Design the lower frame of a four-bar prosthetic knee, 400 a year. Zero is the middle of its flat underside, where a 36 mm connector base sits with a 15.9 × 8 mm spigot, a 4 mm dowel 13 mm behind the centre and an M10 × 20 screw from above. Three cross pivots follow. The front links turn 19 mm ahead and 16 up, on a 12 mm shaft in two 16 × 14 mm bearings, with 46.2 mm between the links, which step out to 56.2 mm between 14 and 32 mm above the shaft. The damper's 10 mm pin is 4 behind and 45 up, with a 15 mm cap sunk 1.5 mm into the frame over each end; its foot is 28 mm wide, and its 35 mm barrel starts 19 mm above the pin, leans back 8.4° with the knee straight, and swings from there 21° forward and 1.5° back. The rear link turns 48 behind and 119 up, on two 14 × 12 mm bearings between arms 38.2 mm apart, which a bridge ties 12 mm above the pin. The front and rear links each run against 1 mm washers on both sides. The damper pushes with 5.7 kN; the rear link loads its pin with up to 7 kN.

Three pivots in fixed relation, under kilonewtons, call for one stiff piece, so it is milled from 7075-T6.

The body is 36 mm wide, which fits between the rear link's arms. A spine rises behind the damper to the rear pivot. It is a channel open to the front, where the cutter enters and the damper swings out. The first pocket is 29 mm wide, with its floor 21 mm behind the damper's axis, 3.5 mm clear of the barrel with the knee straight. The side walls' front edges come nearer: 1.3 mm then, and 0.4 mm when the damper leans fully back. A deeper pocket lightens the lower spine and leaves 4.5 mm at the back and sides, and about 2.4 mm at the rounded corners between them.

Only the two lower pivots are wider: a 44 mm barrel for the front bearings, and 49 mm bosses that grip the damper's pin on both sides. The M10 screw drops through a 17 mm hole from inside the channel and clamps 8.7 mm of metal under its head.

The model, in CadQuery:

```python
"""Chassis. Forward is -y. The four pivots below are (y, z) with z from the floor; the part's own zero lies CHASSIS_Z above it."""

import math
import cadquery as cq

SHIN = (-19, 401)  # front links to chassis
CRANK = (28, 593)  # head to rear link and rod eye
CALF = (48, 504)  # rear link to chassis
TRUNNION = (4, 430)  # damper to chassis
CHASSIS_Z = 385
LEAD = 0.4


def sin(degrees):
    return math.sin(math.radians(degrees))


def cos(degrees):
    return math.cos(math.radians(degrees))


def less(p, q):
    return (p[0] - q[0], p[1] - q[1])


def heading(p, q):
    return math.degrees(math.atan2(q[1] - p[1], q[0] - p[0]))


def polar(p, r, degrees):
    return (p[0] + r * cos(degrees), p[1] + r * sin(degrees))


DAMPER_LEAN = 90 - heading(TRUNNION, CRANK)
SPIGOT_D = 16
SPIGOT_ROOM = 0.3
SHIN_BOLT = dict(d=10, length=20, core=8.5, clear=11, grip=9, tap=13.5, drill=16, spigot=8)  # 36 kN keep the joint shut to 195 N m, and a step asks 120
SHIN_BOLT_ROOM = 17
DOWEL_L = 10
DOWEL_R = 13
DOWEL_IN = 4
DOWEL_SEAT = 3.97
FRONT_NEEDLE_D = 16
REAR_PIN_D = 10
REAR_NEEDLE_D = 14
FRONT_SEAT_D, REAR_SEAT_D = FRONT_NEEDLE_D - 0.04, REAR_NEEDLE_D - 0.04  # the seats of drawn cups in light alloy
PIN_SEAT_D = REAR_PIN_D - 0.03
CAP_SUNK = 1.5
CAP_SEAT_D = 15.2
HEAD_W = 54
LINK_CRANK = 5
FORK_W = 49
CHASSIS_W, CHASSIS_EDGE, CHASSIS_FILLET = 36, 2, 5.5
FRONT_EYE, MID_EYE, TOP_EYE = (less(p, (0, CHASSIS_Z)) for p in (SHIN, TRUNNION, CALF))
EYE_R, TOP_EYE_R, BOSS_D, WAIST = 12.5, 10.5, 20, 7  # the waist sets the front pivot's barrel off from the trunnion's
FRONT_BOSS_W = HEAD_W - 2 * LINK_CRANK
SOLE_REAR, SHIN_BOLT_SEAT = 20, SHIN_BOLT["spigot"] + SHIN_BOLT["grip"]
SPINE_FRONT, SPINE_REAR, SPINE_FROM, SPINE_TO, SPINE_NOSE, SPINE_NECK = 12, 38.5, -4, 60, 8, 76  # behind the damper's axis, and along it
SPINE_BEND, BACK_ROUND, BACK_ROUND_TO, BACK_PROUD = 40, 10, 54, 0.1
CHANNEL = (29, 21, -18, 98)  # width, floor, from and to, along the damper
HOLLOW = (27, 34, -3, 62)
CHANNEL_CORNER = 6.5


def hole(at, along, *steps, lead=0.0):
    """The room of a stepped hole: (diameter, depth) for each step, and a chamfer at its mouth."""
    at, along = cq.Vector(at), cq.Vector(along)
    room = cq.Workplane()
    for d, depth in steps:
        room = room.union(cq.Solid.makeCylinder(d / 2, depth, at, along))
    if lead:
        room = room.union(cq.Solid.makeCone(steps[0][0] / 2 + lead, steps[0][0] / 2, lead, at, along))
    return room


def tangents(p, r, q, s):
    """The four points where the outer tangents touch two circles."""
    way, spread = heading(p, q), math.degrees(math.acos((r - s) / math.dist(p, q)))
    return [polar(p, r, way - spread), polar(q, s, way - spread), polar(q, s, way + spread), polar(p, r, way + spread)]


def near(point):
    return cq.selectors.NearestToPointSelector((*point, 0))


def pyramid_seat(bolt):
    """The room for a pyramid's spigot, bolt and dowel, above the sole."""
    up = (0, 0, 1)
    return [hole((0, 0, 0), up, (SPIGOT_D, bolt["spigot"] + SPIGOT_ROOM), (bolt["clear"], bolt["spigot"] + bolt["grip"]), lead=LEAD),
            hole((0, DOWEL_R, 0), up, (DOWEL_SEAT, DOWEL_L - DOWEL_IN + 1))]


def seat(point, d, width):
    """A bearing seat across a piece, with a lead-in at each end."""
    return hole((-width / 2, *point), (1, 0, 0), (d, width), lead=LEAD).union(hole((width / 2, *point), (-1, 0, 0), (d, width / 2), lead=LEAD))


def by_damper(behind, along):
    """A point of the chassis's side, from the damper's axis."""
    return (MID_EYE[0] + behind * cos(DAMPER_LEAN) + along * sin(DAMPER_LEAN), MID_EYE[1] - behind * sin(DAMPER_LEAN) + along * cos(DAMPER_LEAN))


SPINE_KNEE = by_damper(SPINE_REAR, SPINE_FROM)
DAMPER_FLOOR = cq.Plane(origin=(0, *MID_EYE), xDir=(1, 0, 0), normal=(0, -cos(DAMPER_LEAN), sin(DAMPER_LEAN)))  # through the damper's axis, facing forward


def chassis_outline():
    """The chassis's side, in (y, z)."""
    nose, neck = by_damper(SPINE_FRONT + SPINE_NOSE, SPINE_TO), by_damper(SPINE_REAR, SPINE_NECK)
    waist, upper = tangents(FRONT_EYE, WAIST, MID_EYE, WAIST), tangents(nose, SPINE_NOSE, TOP_EYE, TOP_EYE_R)
    chin = polar(FRONT_EYE, EYE_R, 225)
    toe, heel = (chin[0] + chin[1], 0), (SOLE_REAR, 0)
    return (
        cq.Sketch()
        .polygon([toe, heel, SPINE_KNEE, neck, upper[2], upper[3], by_damper(SPINE_FRONT, SPINE_TO), by_damper(SPINE_FRONT, 0), waist[2], waist[3], chin, toe])
        .push([FRONT_EYE, MID_EYE]).circle(EYE_R).reset()
        .push([TOP_EYE]).circle(TOP_EYE_R).reset()
        .push([nose]).circle(SPINE_NOSE).reset()
        .clean()
        .vertices(near(SPINE_KNEE)).fillet(SPINE_BEND).reset()
        .vertices(near(neck)).fillet(BACK_ROUND).reset()
        .vertices(near(by_damper(SPINE_FRONT, 5)) + near(waist[2]) + near(waist[3])).fillet(CHASSIS_FILLET).reset()
        .vertices(near(toe) + near(heel)).fillet(CHASSIS_EDGE + 1).reset()
    )


def back_round():
    """The room of the rounding along the spine's back on the +x side; it runs out in a scoop under the top eye."""
    r, lift = BACK_ROUND, BACK_PROUD
    side = CHASSIS_W / 2 + lift
    start = (2 * SOLE_REAR - SPINE_KNEE[0], -SPINE_KNEE[1])  # from below the piece
    end = by_damper(SPINE_REAR, BACK_ROUND_TO)
    lower, upper = heading(start, SPINE_KNEE), heading(SPINE_KNEE, end)
    setback = SPINE_BEND * math.tan(math.radians(upper - lower) / 2)
    path = (
        cq.Workplane("YZ", origin=(side, 0, 0))
        .moveTo(*start)
        .lineTo(*polar(SPINE_KNEE, -setback, lower))
        .tangentArcPoint(polar(SPINE_KNEE, setback, upper), relative=False)
        .lineTo(*end)
    )

    def corner(at, way):
        """The section across the back line: x to the rear, y into the piece."""
        return (
            cq.Workplane(cq.Plane(origin=(side, *at), xDir=(0, sin(way), -cos(way)), normal=(0, cos(way), sin(way))))
            .moveTo(lift - r, 0)
            .threePointArc((lift - r + r * cos(45), r - r * sin(45)), (lift, r))
            .lineTo(lift + 0.5, r)
            .lineTo(lift + 0.5, -1)
            .lineTo(lift - r, -1)
            .close()
        )

    scoop = corner(end, upper).revolve(360, (lift + 0.5, 0), (lift + 0.5, 1))
    return corner(start, lower).sweep(path).union(scoop)


def channel(width, floor, start, end):
    return (
        cq.Workplane(DAMPER_FLOOR)
        .workplane(offset=-floor)
        .center(0, (start + end) / 2)
        .placeSketch(cq.Sketch().rect(width, end - start).vertices().fillet(CHANNEL_CORNER).reset())
        .extrude(70)
    )


def boss(point, width):
    return cq.Workplane("YZ", origin=(-width / 2, *point)).circle(BOSS_D / 2).extrude(width)


rounding = back_round()
chassis = (
    cq.Workplane("YZ", origin=(-CHASSIS_W / 2, 0, 0))
    .placeSketch(chassis_outline())
    .extrude(CHASSIS_W)
    .faces("|X").edges().fillet(CHASSIS_EDGE)
    .cut(rounding)
    .cut(rounding.mirror("YZ"))
    .union(boss(FRONT_EYE, FRONT_BOSS_W))
    .union(boss(MID_EYE, FORK_W))
)
for side in (-1, 1):
    chassis = chassis.cut(hole((side * FORK_W / 2, *MID_EYE), (-side, 0, 0), (CAP_SEAT_D, CAP_SUNK), (PIN_SEAT_D, FORK_W / 2)))
chassis = chassis.cut(seat(FRONT_EYE, FRONT_SEAT_D, FRONT_BOSS_W)).cut(seat(TOP_EYE, REAR_SEAT_D, CHASSIS_W))
for pocket in (CHANNEL, HOLLOW):
    chassis = chassis.cut(channel(*pocket))
for room in pyramid_seat(SHIN_BOLT):
    chassis = chassis.cut(room)
chassis = chassis.cut(hole((0, 0, SHIN_BOLT_SEAT), (0, 0, 1), (SHIN_BOLT_ROOM, MID_EYE[1] - SHIN_BOLT_SEAT)))

result = chassis
```
